Four of these hold the head of a robot, with door drive and screen, above its goods compartment. They stand at (±143, -45) and (±108, 110) from the body's axis, between a steel shelf and an aluminium head plate whose facing sides are 325 mm apart. At each end one M5 × 16 screw comes through a 3 mm plate, on the post's own centre line.

The compartment's tub is close by, so each post must stay inside a 22 mm square about its centre. On the two rear ones, cables climb in stuck-on clips with bases 20 mm wide. The worst load is a guest who pushes with 75 N at 407 mm above the shelf. The air is dry, and the yearly number is 8,000.

Standard 20 × 20 aluminium profile fits the 22 mm square and already has a core hole for M5. Sawing it to 325 mm and tapping both ends is all the work, and no shaping tool is needed for 8,000 a year.

The push makes 75 × 0.407 = 30.5 N m at the shelf. Front and rear posts are 155 mm apart, so each pair takes 197 N, about 100 N for each post. The push also bends the posts: 19 N on each, over half of the 325 mm, makes 3.0 N m at each end. Over the 10 mm from the screw to the post's side, that pries with about 300 N more. An M5 thread in aluminium carries these 400 N many times over. Length matters more than strength: posts of unequal length would tilt the head plate, so all four are sawn to the same stop.

The threads are 17 mm deep. The screws reach 13 mm in, which leaves 4 mm before the thread ends. The post is as wide as a clip's base, but its slot and bevelled edges leave the clip two flat strips to stick to, each 6 mm wide. That is 60% of the base, so both strips are wiped clean before a clip is pressed on.

CAD program (CadQuery, mm):

```python
"""Upper post. The origin is on the post's own centre line, at its lower end on the shelf; z points up."""

import cadquery as cq

SHELF_Z = 535
SHELF_T = 3
HEAD_Z = 863
SHELF_TOP = SHELF_Z + SHELF_T
END_THREAD = 15
POST = 20


def post_section():
    """Outline of the 20 x 20 profile with its four 6 mm slots; the core hole for M5 is cut separately."""
    h = POST / 2
    quarter = [(h, -h + 1), (h, -3), (h - 1.8, -3), (h - 1.8, -5.4), (h - 3.2, -5.4), (4.6, -3.2), (4.6, 3.2), (h - 3.2, 5.4), (h - 1.8, 5.4), (h - 1.8, 3), (h, 3), (h, h - 1)]
    points = []
    for _ in range(4):
        points += quarter
        quarter = [(-y, x) for x, y in quarter]
    return points


length = HEAD_Z - SHELF_TOP

profile = (
    cq.Workplane("XY")
    .polyline(post_section())
    .close()
    .moveTo(0, 0)
    .circle(4.2 / 2)
    .extrude(length)
)

for z, depth in ((0, END_THREAD + 2), (length, -(END_THREAD + 2))):
    thread = cq.Workplane("XY", origin=(0, 0, z)).circle(5 / 2).extrude(depth)
    profile = profile.cut(thread)

result = profile
```
